This plate closes one end of a mobile robot's chassis from below and carries two swivel casters. Front and rear take the same part: 80 a year, indoors.

Datum: vehicle centre, x outward, in mm.
- Casters below: M6 on a 46 square about (188, ±174). Each brings up to 472 N, 22 off its swivel axis.
- Chassis flanges above, |y| 85 to 125, as far as x = 185: M6 at x = 145 and 170, y = ±95.
- Suspension blocks below: M6 screws from above at x = 109 and 131, y = ±86 and ±118, under the flanges.
- Small devices, M4: (175, ±60), (215, ±90), (250, ±55), (250, ±75), (262, ±105), (270, ±32), (280, ±15), (296, ±30), (297, ±56).
- Side covers: each holds by a 30 long magnet on the plate's edge at x = 180, y = ±208.
- Drive arms swing outside |y| = 133 as far as x = 140.

The covers hold by magnets on the plate's edge, so the plate is steel: S355, laser-cut, tapped and zinc-plated. One outline, symmetrical about its middle, serves both ends.

Thickness is 12.7 mm. Strength doesn't ask for it: 472 N at 71 mm from the chassis side is 33.5 Nm, and the ear's root, 130 mm wide, sees about 10 MPa. It gives every M6 thread two diameters of steel, so casters and chassis screw straight in without nuts, and it leaves the magnets a tall edge.

The block screws lie under the chassis flanges, so their eight holes are countersunk and the heads finish flush. Two lugs reach in to x = 98 to carry the blocks. They stop at y = 129, 4 mm short of the swinging drive arms. Beyond x = 154 the plate widens into ears that end at y = 208, where the magnets bear. The outer corners are cut back and rounded.

The part in OpenSCAD (millimetres):

```openscad
// Caster plate.

$fn = 96;
eps = 0.01;

PLATE_13 = 12.7;
CLEARANCE = 6.6;  // M6
RIB_SCREWS = [[296, -30], [296, 30]];
CASTER_AT = [188, 174];
CASTER_BOLTS = 46;
CASTER_PLATE_Y = CASTER_AT[1] + 34;
CHASSIS_FEET = [[145, 95], [170, 95]];
SWING_PIVOT = [-120, 60];
BLOCK_SCREWS = [for (x = [-11, 11], y = [86, 118]) [x, y]];  // x from the pivot
BUFFERS = [[262, -105], [262, 105], [297, -56], [297, 56]];
BUMPER_STOPS = [[280, -15], [280, 15]];  // they end the bumper's 4 mm of travel before the switches bottom
SLOT_POSTS = [[215, -90], [215, 90]];
SENSOR_Y = 65;
SENSOR_SCREWS = [[250, -10], [250, 10]];
LOW_LASER_SCREWS = [[270, -32], [270, 32]];
CHARGER_SCREWS = [[175, -60], [175, 60]];

function square_of(side, at) =
    [for (a = [-1, 1], b = [-1, 1]) at + [a, b] * side / 2];

function both_sides(points) = [for (p = points, s = [-1, 1]) [p[0], s * p[1]]];

function sensor_screws() = both_sides([for (p = SENSOR_SCREWS) [p[0], SENSOR_Y + p[1]]]);

function unit(v) = v / norm(v);

// The arc of radius r that rounds corner b between its neighbours a and c.
function corner_arc(a, b, c, r) =
    let (
        u = unit(a - b),
        v = unit(c - b),
        angle = acos(u * v),
        centre = b + unit(u + v) * r / sin(angle / 2),
        start = b + u * r / tan(angle / 2) - centre,
        from = atan2(start[1], start[0]),
        sweep = (180 - angle) * sign(cross(-u, v)),
        steps = ceil($fn * abs(sweep) / 360)
    )
    [for (i = [0 : steps]) centre + r * [cos(from + sweep * i / steps), sin(from + sweep * i / steps)]];

// A polygon; the third number rounds that corner.
module outline(points) {
    n = len(points);
    flat = [for (p = points) [p[0], p[1]]];
    polygon([
        for (i = [0 : n - 1])
            each corner_arc(flat[(i + n - 1) % n], flat[i], flat[(i + 1) % n], points[i][2])
    ]);
}

module tapped(size, depth, points) {
    for (p = points)
        translate([p[0], p[1], -eps])
            cylinder(d = size, h = depth + 2 * eps);
}

module sunk(size, depth, points) {
    mouth = 2.24 * size / 2;
    r = CLEARANCE / 2;
    for (p = points)
        translate([p[0], p[1], 0])
            rotate_extrude()
                polygon([
                    [0, -eps], [r, -eps], [r, depth - (mouth - r)],
                    [mouth, depth], [mouth, depth + eps], [0, depth + eps]
                ]);
}

// Front and rear plate are alike. The casters stand as far out as the skins let them swivel.
module caster_plate() {
    near = CASTER_AT[0] - 34;
    far = CASTER_AT[0] + 34;
    half = [
        [125, 72, 5], [98, 72, 5], [98, 129, 5], [near, 129, 8],
        [near, CASTER_PLATE_Y, 8], [far, CASTER_PLATE_Y, 8], [275, 150, 15], [310, 70, 30]
    ];
    other_half = [for (i = [len(half) - 1 : -1 : 0]) [half[i][0], -half[i][1], half[i][2]]];

    difference() {
        linear_extrude(PLATE_13)
            outline(concat(half, other_half));

        // large
        tapped(6, PLATE_13, both_sides(concat(CHASSIS_FEET, square_of(CASTER_BOLTS, CASTER_AT))));

        // blocks
        sunk(6, PLATE_13, both_sides([for (p = BLOCK_SCREWS) [p[0] - SWING_PIVOT[0], p[1]]]));

        // small
        tapped(4, PLATE_13, concat(BUFFERS, BUMPER_STOPS, SLOT_POSTS, RIB_SCREWS,
                                   LOW_LASER_SCREWS, CHARGER_SCREWS, sensor_screws()));
    }
}

caster_plate();
```
